We need 1,000 earthing points a year for an outdoor substation: two on each end of its painted oil tank, 200 mm apart, and one on the housing's sill. On the tank each pair carries a copper bar 40 wide and 12 thick, held by M12 bolts that reach 15 beyond it, while other bolts in the bar stick out up to 10 behind it toward the tank; on the sill an M12 × 16 bolt holds one cable lug. A pair may have to pass a fault current of 24 kA, the 6 mm tank wall must not be pierced, and the contact face has to stay clean metal in damp air for decades.

Paint under an earth connection insulates it, and bare mild steel would rust there. The pad is therefore 304 stainless, which can be welded to the painted structures and left bare. It is tapped and parted from bright bar, so its outside needs no machining but a 1 mm chamfer.

At 36 mm across it fits under the 40 mm bar. Round the bar's 13.5 mm hole about 765 mm² of face remain, and with two pads sharing the fault that is 12,000/765 = 16 A/mm² for its short duration.

The height of 20 does two jobs. It takes the bolt's 15 mm, or the sill bolt's 16, without reaching the wall, and it keeps the bar's other bolt ends 10 mm off the tank. The M12 thread runs right through the pad, because the wall behind closes it.

CAD program (FreeCAD, mm):

```python
"""Earth pad."""

import FreeCAD as App
import Part
from FreeCAD import Vector

PAD_D = 36
PAD_H = 20

outside = PAD_D
bore = 12
length = PAD_H
bevel = 1

boss = Part.makeCylinder(outside / 2, length - bevel)
boss = boss.fuse(Part.makeCone(outside / 2, outside / 2 - bevel, bevel, Vector(0, 0, length - bevel)))
boss = boss.cut(Part.makeCylinder(bore / 2, length + 2, Vector(0, 0, -1)))

result = boss.removeSplitter()
Part.show(result)
```
